Four of these stand two by two in a heated well, and each warms 20 closed tubes.

- Tubes: 10.8 mm across under a 13 mm rim, 39 to 41 mm from rim to tip, tapering over the last 18 mm to a round end. Fingers must be able to catch the rim.
- Thermometer: stem 6 to 7 mm, near the middle of the tubes.
- Lifting tool: M8 × 0.75 thread on a 10 mm tip, screwed in from above.
- Well: a flat heated floor, reached through an opening of 149.5 × 192 mm that the four share with 1 to 2 mm to spare each way. The cover's top is 51 mm above that floor, and the block should be level with it within 1 mm.
- Only its own weight presses it on the heat.
- Up to 132 °C; washed in mild detergent.
- 6,000 a year, and metal cost counts.

Heat has to pass from a flat floor to 20 tubes, so this is solid aluminium, 6061-T6, clear anodised for washing. At 74 × 95 × 51 mm it comes out of stock 3 × 2¼ inch bar with little waste, and two by two it leaves 1.5 and 2 mm in the opening. It is milled in two set-ups with a flat underside.

The wells are 11.3 mm across and 37 mm deep, so rims stand 2 to 4 mm proud. Their last 18 mm is a cone with a round tip that follows the tube. Below them 14 mm of metal spreads the heat.

The thermometer hole is 7.3 mm across and 40 mm deep. That is also the core size for M8 × 0.75, so its mouth is tapped 12 mm deep for the lifting tool. The middle columns are 19 mm apart, the others 17.5, which leaves at least 3.3 mm of metal between thread and wells.

A 0.8 mm chamfer round the underside leads the block into the opening.

CAD program (CadQuery, mm):

```python
"""Block."""

from math import radians, tan
import cadquery as cq

BLOCK_W = 74
BLOCK_L = 95
BLOCK_H = 51
BLOCK_R = 1
BLOCK_EDGE = 0.3
BLOCK_LEAD = 0.8  # chamfer round the underside
WELL_D, WELL_LEAD = 11.3, 0.5  # tube 1.5 hole
WELL_DEPTH, CONE_L, CONE_END_D, CONE_TIP_R = 37, 18, 5.6, 3.2  # its end follows the tube's cone
WELLS = [(x, 19 * row) for row in range(-2, 3) for x in (-27, -9.5, 9.5, 27)]
PROBE_AT, PROBE_D, PROBE_DEPTH = (0, -9.5), 7.3, 40  # well for an ASTM E1 thermometer, stem 6 to 7
LIFTER_D = 8
LIFTER_DEPTH = 12
DRILL_POINT = 118


def tube_well():
    """Down from z = 0: lead-in, bore, and a cone with a round tip."""
    bore = WELL_D / 2
    section = (
        cq.Sketch()
        .polygon([
            (0, 0),
            (0, -WELL_DEPTH),
            (CONE_END_D / 2, -WELL_DEPTH),
            (bore, CONE_L - WELL_DEPTH),
            (bore, -WELL_LEAD),
            (bore + WELL_LEAD, 0),
            (0, 0),
        ])
        .vertices(cq.selectors.NearestToPointSelector((CONE_END_D / 2, -WELL_DEPTH, 0)))
        .fillet(CONE_TIP_R)
    )
    return cq.Workplane("XZ").placeSketch(section).revolve(360, (0, 0, 0), (0, 1, 0))


well, point = tube_well().val(), PROBE_D / 2 / tan(radians(DRILL_POINT / 2))

wells = (
    cq.Workplane("XY", origin=(0, 0, BLOCK_H))
    .pushPoints(WELLS)
    .eachpoint(lambda loc: well.moved(loc))
)

probe_well = (
    cq.Workplane("XZ", origin=(*PROBE_AT, BLOCK_H))
    .polyline([
        (0, 0),
        (LIFTER_D / 2, 0),
        (LIFTER_D / 2, -LIFTER_DEPTH),
        (PROBE_D / 2, -LIFTER_DEPTH),
        (PROBE_D / 2, -PROBE_DEPTH),
        (0, -PROBE_DEPTH - point),
    ])
    .close()
    .revolve(360, (0, 0, 0), (0, 1, 0))
)

block = (
    cq.Workplane("XY")
    .box(BLOCK_W, BLOCK_L, BLOCK_H, centered=(True, True, False))
    .edges("|Z").fillet(BLOCK_R)
    .faces(">Z").edges().chamfer(BLOCK_EDGE)
    .faces("<Z").edges().chamfer(BLOCK_LEAD)
    .cut(wells)
    .cut(probe_well)
)

result = block
```
